The upper bearing of a servo's output shaft sits in a plastic cover. We need the bearing itself.

- Seat: a bore of 6.58 mm in glass-filled PBT, 1.9 mm deep, ending at a lip with a 5.3 mm hole. The bearing goes in from the open end and must stay there without glue.
- Shaft: glass-filled nylon, 4.92 mm in diameter when dry. It can swell by 0.7% in humid air and must still turn freely.
- A flat shoulder on the shaft, 6.2 mm across, can run against the open end.
- Load: 56 N sideways at stall. Motion: up to 180° back and forth, at 540°/s, with silicone grease.
- Temperature: -10 to 60 °C.
- Quantity: 100,000 a year, at a cost that rules out rolling bearings.

Under 56 N, glass-filled nylon running directly in glass-filled PBT would soon wear both, so a metal ring goes between them. Brass C360 turns quickly from bar and runs well with grease.

The bore is 5.0 mm. That leaves 0.08 mm of play on the dry shaft; after swelling by 0.7%, or 0.034 mm, about 0.046 mm remains.

The outside is 6.6 mm, a press of 0.02 mm in the seat, with an open straight knurl, pressed 0.1 mm deep, whose low crests bite into the plastic. The wall is then 0.8 mm, stiff enough to press in. The length of 1.9 mm fills the seat up to the lip and brings the open end level with its mouth, where the shaft's shoulder meets brass. Less the chamfers, 1.6 mm of bore carries the load: 56 / (4.92 × 1.6) = 7 MPa.

All four edges have chamfers of 0.15 mm, so the ring starts straight in its seat and doesn't scrape the shaft.

CAD program (CadQuery, mm):

```python
"""Output bush. The knurl on its outside is drawn plain, and must be made."""

import cadquery as cq

BUSH_D, BUSH_BORE, BUSH_L, BUSH_CHAMFER = 6.6, 5.0, 1.9, 0.15

bush = (
    cq.Workplane("XY")
    .circle(BUSH_D / 2)
    .circle(BUSH_BORE / 2)
    .extrude(BUSH_L)
    .edges("%CIRCLE")
    .chamfer(BUSH_CHAMFER)
)

result = bush
```
